Two hollow frame members of a solar module meet in a 45° mitre. This part joins them from inside, holds the mitre shut and carries earth current between them. Two million are needed a year.

Each member has a cavity 10.4 mm wide and 18 mm high, with anodised aluminium walls and inside corners rounded 0.4 mm. Take the corner where the two outer cavity walls meet as the datum; the cavities run from it at 90°. After assembly, a punch drives a dimple into each inner wall, centred 27 mm from the datum at mid-height. The dimple is 7 mm across at the wall, 4 mm at its tip and 1.5 mm deep.

The part is pushed into one member first, then the other is pushed over it. It must not work out again. Wind passes 400 N from member to member along the cavity's height, and snow up to 870 N. Expect damp, frost and -40 to +85 °C for 25 years.

Earth current must pass an insulating oxide skin, so the joint has to cut metal as well as hold. I make an L of bare 6061-T6, sawn from an extrusion. The teeth then come free with the section, and their edges stay sharp.

Each 35 mm leg has four barbs. They ramp up toward the corner and drop off square behind, so they go in and resist coming out. Their crests stand at 10.6 mm, 0.2 over the cavity, to cut through the anodising. The leg's tip is tapered as a lead-in.

A notch at 27 mm takes the dimple. On its floor a further tooth, 0.2 mm high, bites the dimple's tip.

The slice is 17.6 mm high, 0.4 under the cavity. Even when centred, square saw edges would run into the cavity's rounded corners by about 0.05 mm. So the edges along each leg's outer face are broken by 0.4 mm, which clears the corners even when the slice lies against one side. A cutter does this after the saw; tumbling would blunt the teeth. Voids leave walls of about 2 mm or more. With the snow's 870 N at the full 35 mm, two walls bend at 870 x 35 / 205 = 149 MPa, against a yield of about 240. Earth resistance is to be tested.

The part in build123d (millimetres):

```python
"""Corner key."""

from build123d import *

DEPTH = 30
GLASS_T = 3.2
FILM_T = 0.5
BACKSHEET_T = 0.3
WALL = 1.3
LIP_T = 3
SHELF = 13
SHELF_T = 1.5
FLANGE_T = 2
BOND = 0.5
KEY_LEG, KEY_WALL, KEY_PLAY = 35, 2, 0.4
TEETH_X, TOOTH_H, TOOTH_LAND = (32, 19, 15.5, 12), 1, 0.2
KEY_BITE = 0.2  # the teeth cut through the anodising, grip the rails and bond them for earth
KEY_BREAK = 0.4  # off the saw edges along the outer faces, to clear the chamber's rounded corners
STAKE_X, STAKE_R, STAKE_H = 27, 3.5, 1.5  # a dimple of the rail in a notch of each leg
Z_GLASS = LIP_T + BOND
Z_FUSED = Z_GLASS + GLASS_T + FILM_T
Z_BACKSHEET = Z_FUSED + FILM_T
Z_BACK = Z_BACKSHEET + BACKSHEET_T
Z_SHELF = Z_BACK + BOND
Z_CHAMBER = Z_SHELF + SHELF_T
CHAMBER_W, CHAMBER_H = SHELF - 2 * WALL, DEPTH - FLANGE_T - Z_CHAMBER


def key_outlines():
    """The key's outline and its two voids. Each leg has barbed teeth, and a notch where the rail is staked onto one more."""
    crest, floor = CHAMBER_W + KEY_BITE, CHAMBER_W - STAKE_H
    root = crest - TOOTH_H
    teeth = [corner for x in TEETH_X for corner in [(x + TOOTH_LAND, crest), (x, crest), (x, root)]]
    flank = [(STAKE_R, CHAMBER_W), (STAKE_R - STAKE_H, floor), (TOOTH_H / 2, floor), (TOOTH_LAND / 2, floor + KEY_BITE)]
    notch = [(STAKE_X + x, y) for x, y in flank] + [(STAKE_X - x, y) for x, y in reversed(flank)]
    leg = [(KEY_LEG - KEY_WALL, 0), (KEY_LEG, TOOTH_H), (KEY_LEG, root), *teeth[:3], *notch, (notch[-1][0] - TOOTH_H, root), *teeth[3:]]
    void = [(2 * KEY_WALL, KEY_WALL), (KEY_LEG - KEY_WALL, KEY_WALL), (KEY_LEG - KEY_WALL, floor - KEY_WALL), (floor, floor - KEY_WALL)]
    turned = lambda points: [(y, x) for x, y in reversed(points)]
    return [(0, 0), *leg, (root, root), *turned(leg)], [void, turned(void)]


outline, voids = key_outlines()
with BuildPart() as key:
    with BuildSketch():
        Polygon(*outline, align=None)
        for void in voids:
            Polygon(*void, align=None, mode=Mode.SUBTRACT)
    extrude(amount=CHAMBER_H - KEY_PLAY)
    outer_edges = key.edges().filter_by(Axis.X).group_by(Axis.Y)[0] + key.edges().filter_by(Axis.Y).group_by(Axis.X)[0]
    chamfer(outer_edges, KEY_BREAK)

result = key.part
```
